A 9 mm wide HTD 3M belt with a working pull of 150 N drives a gear unit's hollow shaft through this pulley, which passes 3.2 N m at up to 5,000 rpm and leaves 25 mm clear for cables. It mounts on the shaft's end face, level with the unit's back: 38 h7 outside, 29 mm bore, six M3 threads on a 33.5 mm circle; round the shaft the unit has a 47 mm recess with a seal 4 mm down. Bolt heads stand 4.8 mm off the unit's back under the belt's path, the pulley may reach 24 mm out from it, and two steel belt guides, 44 mm bore and 0.91 mm thick, must be fixed beside the teeth on each of the 3,000 pulleys a year.

The belt's pull sets the size. With 45 teeth it would be at its 150 N limit. I use 52, so 3.2 N m over 24.8 mm gives about 130 N. Aluminium 6061-T6 keeps the spinning mass low, and it can be turned from tube and hobbed.

The teeth are 10 mm long and start 5.5 mm from the unit, so the belt clears the bolt heads by 0.7 mm. A collar of 38.03 mm bore reaches 2 mm over the shaft and centres the pulley, and it stays 2 mm short of the seal.

The screws clamp a 7 mm web from inside a 40 mm recess, which just takes their heads on the 33.5 mm circle. The web's bore is 28 mm, level with the heads' inner edges.

Beside the teeth are seats of 43.9 mm, each 1.5 mm long. Once a guide is on, the seat's edge is rolled over it.

The model, in build123d:

```python
"""Pulley. bead is 0 until the flanges are on.

z = 0 is the shaft's end face, level with the unit's back; +z points into the unit, so the teeth lie at minus heights.
"""

import math
from build123d import *

BREAK = 0.3  # the collar's edges
LEAD = 0.5  # the mouth of the recess
M3_CLEAR = 3.4
SHAFT_D = 38
SHAFT_PCD = 33.5
SHAFT_SCREWS = 6
SHAFT_HOLES = (SHAFT_PCD, SHAFT_SCREWS, 0)
PULLEY_TEETH, PULLEY_D, PULLEY_FACE = 52, 48.9, 10
PULLEY_MODULE, PULLEY_ANGLE, PULLEY_SHIFT, PULLEY_THINNING = 0.9, 14.5, 1, 0.54  # an involute hob cuts the round grooves
PULLEY_TOP = -5.5  # upper end of the teeth: the belt clears the robot's M4 bolt heads, 4.8 high on their washers
PULLEY_Z = PULLEY_TOP - PULLEY_FACE
PULLEY_BORE, PULLEY_WEB, PULLEY_RECESS = 28, 7, 40
COLLAR_D, COLLAR_H, COLLAR_BORE = 42, 2, SHAFT_D + 0.03  # centres it on the shaft
CHEEK_T = 0.91
CHEEK_SEAT_D, CHEEK_SEAT_L, BEAD = 43.9, 1.5, 0.35  # the seat's edge is rolled over each flange
LIFT = CHEEK_SEAT_L - PULLEY_Z  # from the pulley's outer end to the unit's back


def half_section(*corners):
    """An outline to revolve about z. A corner is (diameter, height) or (diameter, height, chamfer)."""
    with BuildSketch(Plane.XZ) as section:
        Polygon(*[(d / 2, z) for d, z, *_ in corners], align=None)
        for d, z, *size in corners:
            if size:
                chamfer(section.vertices().sort_by_distance((d / 2, z, 0))[0], size[0])
    return section.sketch


def on_circle(circle, z, below=False):
    """Places on a bolt circle in the face at z; holes go down from it, or up if it is an underside."""
    pcd, count, start = circle
    return [Rot(0, 0, start + 360 * k / count) * Pos(pcd / 2, 0, z) * Rot(180 * below, 0, 0) for k in range(count)]


def tooth_gap(radii, widths, root_fillet=0):
    """The gap between two teeth, about the x axis, with arcs for flanks through three widths."""
    flank = [(math.sqrt(r * r - w * w / 4), w / 2) for r, w in zip(radii, widths)]
    other = [(x, -y) for x, y in flank]
    with BuildSketch() as gap:
        with BuildLine():
            ThreePointArc(*flank)
            Line(flank[-1], other[-1])
            ThreePointArc(*other)
            Line(other[0], flank[0])
        make_face()
        if root_fillet:
            fillet(vertices().group_by(Axis.X)[0], root_fillet)
    return gap.sketch


def hobbed_gap(tip_d, module, teeth, pressure_angle, shift, thinning, root_fillet=0):
    """The gap between two involute teeth, from its root to just past their tips."""
    angle, root = math.radians(pressure_angle), module * (teeth / 2 - 1.25 + shift)
    radii = (root, (root + tip_d / 2) / 2, tip_d / 2 + 0.1)
    rolls = [math.acos(module * teeth / 2 * math.cos(angle) / r) for r in radii]
    half = (math.pi / 2 - 2 * shift * math.tan(angle) + thinning / module) / teeth - math.tan(angle) + angle
    return tooth_gap(radii, [2 * r * (half + math.tan(roll) - roll) for r, roll in zip(radii, rolls)], root_fillet)


bead = BEAD

seat_top = PULLEY_TOP + CHEEK_SEAT_L
with BuildPart() as pulley:
    revolve(half_section(
        (PULLEY_BORE, -PULLEY_WEB), (PULLEY_RECESS, -PULLEY_WEB), (PULLEY_RECESS, -LIFT, LEAD), (CHEEK_SEAT_D, -LIFT), (CHEEK_SEAT_D, PULLEY_Z),
        (PULLEY_D, PULLEY_Z), (PULLEY_D, PULLEY_TOP), (CHEEK_SEAT_D, PULLEY_TOP), (CHEEK_SEAT_D, seat_top), (COLLAR_D, seat_top),
        (COLLAR_D, COLLAR_H, BREAK), (COLLAR_BORE, COLLAR_H, BREAK), (COLLAR_BORE, 0), (PULLEY_BORE, 0)), Axis.Z)
    if bead:
        for root, end in ((PULLEY_TOP + CHEEK_T, seat_top), (PULLEY_Z - CHEEK_T, -LIFT)):
            revolve(half_section((CHEEK_SEAT_D, root), (CHEEK_SEAT_D + 2 * bead, root), (CHEEK_SEAT_D, end)), Axis.Z)
    with BuildSketch(Plane.XY.offset(PULLEY_Z)):
        with PolarLocations(0, PULLEY_TEETH, 180 / PULLEY_TEETH):
            add(hobbed_gap(PULLEY_D, PULLEY_MODULE, PULLEY_TEETH, PULLEY_ANGLE, PULLEY_SHIFT, PULLEY_THINNING))
    extrude(amount=PULLEY_FACE, mode=Mode.SUBTRACT)
    with Locations(*on_circle(SHAFT_HOLES, 0)):
        Hole(M3_CLEAR / 2, PULLEY_WEB)

result = pulley.part
```
